- Two identical cams on one shaft signal the ends of a valve's quarter turn. One presses its microswitch when the valve is closed, the other when it is open. Each leaves its switch free at the opposite end.
- Shaft: plain, round, 9.95 mm. It turns 90°, and up to 5° further at either end.
- Switch: a sprung roller, 4.8 mm across and 3.2 mm wide. Its nearest point stands 6.7 mm from the shaft axis when free and 10.8 mm at the lever's stop. Press it close to that stop, never onto it.
- The two switches are stacked 10.3 mm apart, with one cam level with each.
- A plate with a 22 mm hole is lowered over the cams once they are on the shaft.
- Each cam is set alone, to any angle, with the valve at that cam's end. The tool comes from the side; the switch body blocks the side behind the roller.
- Dry, sealed box; 100,000 cycles.
- 6,000 a year.

The cam has one outline through its whole thickness, so at 6,000 a year I press and sinter it in steel. Only the M3 set-screw hole runs across the pressing direction; it is drilled and tapped afterwards.

The lobe's 10.5 mm radius stops the roller 0.3 mm short of the lever's stop and passes the 22 mm hole with 0.5 mm a side. The back, at 6.6 mm, leaves the roller 0.1 mm free. With a 10.1 mm bore, the wall there is 1.55 mm.

The lobe covers half a turn, and straight flanks run from its ends tangent to the back. In service the roller stays between one lobe end and, at most, 10° past the middle of the back. The screw hole, in the middle of the lobe, therefore never passes under it. When the switch is pressed, the screw points a quarter turn away from the roller, where a key can reach it. The outline is symmetrical, so the same cam serves either end.

A thickness of 8 mm covers the roller and leaves 2.3 mm between the cams.

CAD program (FreeCAD, mm):

```python
"""Switch cam."""

import FreeCAD as App
import Part
from FreeCAD import Vector
from math import acos, cos, degrees, radians, sin

LEFT = Vector(-1, 0, 0)
UP = Vector(0, 0, 1)
PLAY = 0.05
SHAFT_D = 10
CAM_R = 6.6
LOBE_R = 10.5
LOBE_ANGLE = 90
CAM_T = 8
SCREW_D = 3
SCREW_LENGTH = 7


def polar(r, angle):
    return Vector(r * cos(radians(angle)), r * sin(radians(angle)), 0)


def switch_cam_outline():
    ramp = LOBE_ANGLE + degrees(acos(CAM_R / LOBE_R))
    lobe_start, lobe_end = polar(LOBE_R, -LOBE_ANGLE), polar(LOBE_R, LOBE_ANGLE)
    cam_start, cam_end = polar(CAM_R, ramp), polar(CAM_R, -ramp)
    return Part.Wire([
        Part.Arc(lobe_start, Vector(LOBE_R, 0, 0), lobe_end).toShape(),
        Part.LineSegment(lobe_end, cam_start).toShape(),
        Part.Arc(cam_start, Vector(-CAM_R, 0, 0), cam_end).toShape(),
        Part.LineSegment(cam_end, lobe_start).toShape(),
    ])


cam = Part.Face(switch_cam_outline()).extrude(UP * CAM_T)

# the two upright edges where the lobe meets the ramps
corners = [e for e in cam.Edges if abs(e.CenterOfMass.x) < 0.01]
cam = cam.makeFillet(0.5, corners)

shaft = Part.makeCylinder(SHAFT_D / 2 + PLAY, CAM_T)
set_screw = Part.makeCylinder(SCREW_D / 2, SCREW_LENGTH, Vector(LOBE_R, 0, CAM_T / 2), LEFT)

result = cam.cut(shaft).cut(set_screw)
Part.show(result)
```
